On each side of a catapult carriage, one brace ties the aircraft's cradle to the carriage. The carriage's side plate, the cradle's front strut and the ends of two saddles all touch one upright plane, and the brace lies on its outer side. All these neighbours are aluminium.

Positions are given aft of the side plate's front edge and above the rail's top. The strut, whose top leans 16° forward, is met at 238 and 243 mm, the saddles at 175 and 240 mm and at 646 and 265 mm. The side plate runs from 0 to 856 mm; its top is about 20 mm high near the front and 46 mm near the rear. A gusset will join the brace's front corner to the strut. Nothing may reach below the rail's top.

Launching pushes each side of the cradle aft with 750 N; the carriage's stop throws it forward with about 900 N. Yearly need: 100.

One bent tube can touch all five places, so the brace has no joints of its own. It runs up from the side plate's front, along past the ends of both saddles, and down to the plate's rear.

The front leg rises at 62° to the rail, and the leaning strut shares the load. At launch the leg pulls: 750 / (cos 62° + sin 62° × tan 16°) = 1.0 kN. On a 10 mm tube with a 2 mm wall, 50 mm² in section, that is 21 MPa. At the stop it is pushed with 1.25 kN, which is 25 MPa. Over the 235 mm or so left free below the gusset, a pin-ended tube buckles at about 5 kN.

The welds hold the tube by its flank, 5 mm off its axis. If its ends were free to turn, the push at the stop would add 1.25 kN × 5 mm / 85 mm³ = 73 MPa of bending, which makes 98 MPa at the welds. Midway the tube would also bow, which raises the bending about 1.4 times: 1.4 × 73 + 25 = 127 MPa. No weld softens it there, and 6061-T6 yields at about 240 MPa.

Both knees are bent to a 40 mm radius, four times the diameter. They lie just outside the saddles, so the saddles meet straight tube. The material is 6061-T6, which welds to the rest of the cradle; 98 MPa stays below the 110 MPa it keeps beside a weld. The front end stops 3.6 mm above the rail.

CAD program (build123d, mm):

```python
"""Cradle stay. Y runs aft, with the side plate's front edge at y = -901; z = 0 is the rail's top; x = 0 is the tube's middle.

STAY_KNEES and STAY_Z are in the aircraft's axes, which ON_RAIL tilts by 3 degrees; STAY_FEET are in the rail's.
"""

from build123d import *

SUB = Mode.SUBTRACT
AIR_Y, AIR_Z, AIR_TILT = -496, 374, 3
ON_RAIL = Pos(0, AIR_Y, AIR_Z) * Rot(AIR_TILT, 0, 0)
STAY_D, STAY_WALL, STAY_R, STAY_Z, STAY_KNEES, STAY_FEET = 10, 2, 40, -122, (-266, 280), ((-880, 6), (-105, 14))


def at(frame, *point):
    return tuple((frame * Pos(*point)).position)


def swept_tube(path, d, wall):
    with BuildPart() as piece:
        with BuildSketch(Plane(path @ 0, z_dir=path % 0)):
            Circle(d / 2)
            Circle(d / 2 - wall, mode=SUB)
        sweep(path=path)
    return piece.part


STAY_POINTS = [STAY_FEET[0], *(at(ON_RAIL, 0, y, STAY_Z)[1:] for y in STAY_KNEES), STAY_FEET[1]]

with BuildLine() as path:
    FilletPolyline(*[(0, *p) for p in STAY_POINTS], radius=STAY_R)

result = swept_tube(path.wire(), STAY_D, STAY_WALL)
```
